An X-ray measuring head needs a block that holds the tube, shields it at 30 kV and lets out one beam. Datum: the beam line at the block's top face, z up.

- Top: a carrier with four M4 screws on a 36 mm square, and 3 mm dowels at (10, 21) and (−10, −21).
- Tube: along x at z = −44, from the +x face. Its nose is 26 mm across and ends at x = −14; its flange, at x = 25, has three M3 screws on a 41 mm circle.
- Shutter: a 7.8 mm bar along y at z = −62.5, which ends at y = −7.5. Its drive sits at y = 25, with a 12 mm pilot and two M3 screws 34 mm apart.
- A 4 mm sensor faces the bar from −x, at y = 8.
- An 8 mm beam nozzle enters from below, 6.5 mm deep, and can be changed.
- An earth screw, M5. The whole head may weigh 5 kg. 20 a year.

Shielding decides the material. Six millimetres of aluminium would let about a sixth of 30 keV radiation through; the same brass stops practically all of it. C360 also mills cleanly, so the block is cut from solid, 50 × 50 × 77 mm.

Brass is heavy, and a 38 mm bore from the top, 25 mm deep, takes weight out. It stops 6 mm above the tube's bore and leaves 6 mm at the sides. The block then weighs about 1.2 kg.

The beam leaves through a 3 mm hole, which the shutter's bore crosses 14.5 mm above the bottom face. The drive's pilot seat is concentric with that bore, so the bar turns without rubbing. The nozzle sits in a reamed 8 mm hole, held by an M3 set screw from the side, and the sensor has a set screw from below.

The part in CadQuery (millimetres):

```python
"""Tube housing. The brass shields the tube. The origin is on the beam line, 153 mm above the block's top face; z is up."""

import math
import cadquery as cq


def corners(a, b, centre=(0, 0)):
    return [(centre[0] + i * a / 2, centre[1] + j * b / 2) for i, j in ((1, 1), (-1, 1), (-1, -1), (1, -1))]


TIGHT = 0.02  # of a dowel in its hole, off the hole
CRADLE_BOTTOM = -153
HOUSING, HOUSING_BOTTOM, HOUSING_SCREWS = 50, -230, 36
TUBE_Z = -197
TUBE_HEAD, TUBE_CIRCLE = 26, 41
SHUTTER_Z = -215.5
SHUTTER_D = 8
BEAM_D = 3
SOLENOID_SCREWS = 34
SOLENOID_PILOT, SOLENOID_SEAT = 12, 2  # it keeps the bar clear of its bore
SENSOR_D = 4
SENSOR_Y = 8
SENSOR_SCREW_X = -15
HEAD_EARTH_AT = (8, -186)
COLLIMATOR_D = 8
COLLIMATOR_SEAT = 9
PITCH = {3: 0.5, 4: 0.7, 5: 0.8}
TAP_DRILL = {3: 2.5, 4: 3.3, 5: 4.2}
POINT = 0.5 / math.tan(math.radians(140 / 2))  # length of a drill's point for each mm of diameter


def polar(r, angle):
    return r * math.cos(math.radians(angle)), r * math.sin(math.radians(angle))


def ring(count, d, first=0, centre=(0, 0)):
    return [(centre[0] + u, centre[1] + v) for u, v in (polar(d / 2, first + 360 * k / count) for k in range(count))]


def facing(way, level=0, spot=(0, 0)):
    """The frame of a face that looks along "+X" ... "-Z" at that level; spot gives the other two coordinates."""
    k, sign = "XYZ".index(way[1]), 1 if way[0] == "+" else -1
    normal = tuple(sign * (i == k) for i in range(3))
    origin = (*spot[:k], level, *spot[k:])
    return cq.Location(cq.Plane(origin, (0, 1, 0) if k == 0 else (1, 0, 0), normal))


def on(way, level, spots):
    return [facing(way, level, spot) for spot in spots]


def turned(points):
    """Revolves a profile of (radius, z) points about z."""
    return cq.Workplane("XZ").polyline(points).close().revolve(360, (0, 0, 0), (0, 1, 0)).val()


def blind(d, depth, pilot, deep):
    return turned([(0, 0), (d / 2, 0), (d / 2, -depth), (pilot / 2, -depth), (pilot / 2, -deep), (0, -deep - pilot * POINT)])


def drilled(at, d, depth):
    cutter = turned([(0, 0), (d / 2, 0), (d / 2, -depth), (0, -depth)])
    return [cutter.moved(place) for place in at]


def tapped(at, size, depth, through=False):
    if through:
        return drilled(at, size, depth)
    cutter = blind(size, depth, TAP_DRILL[size], depth + 3 * PITCH[size])
    return [cutter.moved(place) for place in at]


def reamed(at, d, depth, through=False):
    if through:
        return drilled(at, d, depth)
    cutter = blind(d, depth, d - 0.2, depth + 1)
    return [cutter.moved(place) for place in at]


def seat(at, d, depth, lead=0):
    """A flat-bottomed bore, with a lead-in at its mouth."""
    mouth = [(d / 2 + lead, 0), (d / 2, -lead)] if lead else [(d / 2, 0)]
    return [turned([(0, 0), *mouth, (d / 2, -depth), (0, -depth)]).moved(at)]


TUBE_BOLTS = ring(3, TUBE_CIRCLE, 30, (0, TUBE_Z))
SOLENOID_BOLTS = ring(2, SOLENOID_SCREWS, 0, (0, SHUTTER_Z))
COLLIMATOR_SCREW_Z = HOUSING_BOTTOM + COLLIMATOR_SEAT / 2
HOUSING_DOWELS = [(10, 21), (-10, -21)]
DOWEL_IN = 6

half = HOUSING / 2

# Seen from the front.
part = (
    cq.Workplane("XZ")
    .polyline([
        (-half, CRADLE_BOTTOM), (-half, HOUSING_BOTTOM + 4), (4 - half, HOUSING_BOTTOM),
        (half - 4, HOUSING_BOTTOM), (half, HOUSING_BOTTOM + 4), (half, CRADLE_BOTTOM),
    ])
    .close()
    .extrude(half, both=True)
)

cuts = [
    tapped(on("+Z", CRADLE_BOTTOM, corners(HOUSING_SCREWS, HOUSING_SCREWS)), 4, 11),
    seat(facing("+Z", CRADLE_BOTTOM), 38, CRADLE_BOTTOM - TUBE_Z - TUBE_HEAD / 2 - 6),  # lightens it
    seat(facing("+X", half, (0, TUBE_Z)), TUBE_HEAD, 40, 0.5),
    tapped(on("+X", half, TUBE_BOLTS), 3, 7),
    reamed(on("+Z", CRADLE_BOTTOM, HOUSING_DOWELS), 3 - TIGHT, DOWEL_IN - 1),
    seat(facing("+Y", half, (0, SHUTTER_Z)), SOLENOID_PILOT, SOLENOID_SEAT, 0.3),
    reamed(on("+Y", half, [(0, SHUTTER_Z)]), SHUTTER_D, half + 8),
    tapped(on("+Y", half, SOLENOID_BOLTS), 3, 7),
    tapped(on("+Y", half, [HEAD_EARTH_AT]), 5, 8),
    reamed(on("-X", -half, [(SENSOR_Y, SHUTTER_Z)]), SENSOR_D, half - SHUTTER_D / 2 + 1, True),
    tapped(on("-Z", HOUSING_BOTTOM, [(SENSOR_SCREW_X, SENSOR_Y)]), 3, SHUTTER_Z - HOUSING_BOTTOM - 1, True),
    reamed(on("-Z", HOUSING_BOTTOM, [(0, 0)]), COLLIMATOR_D, 7),
    drilled(on("-Z", HOUSING_BOTTOM, [(0, 0)]), BEAM_D, TUBE_Z - HOUSING_BOTTOM - 10),
    tapped(on("-Y", -half, [(0, COLLIMATOR_SCREW_Z)]), 3, half - 3, True),
]
for cutters in cuts:
    for cutter in cutters:
        part = part.cut(cutter)

result = part
```
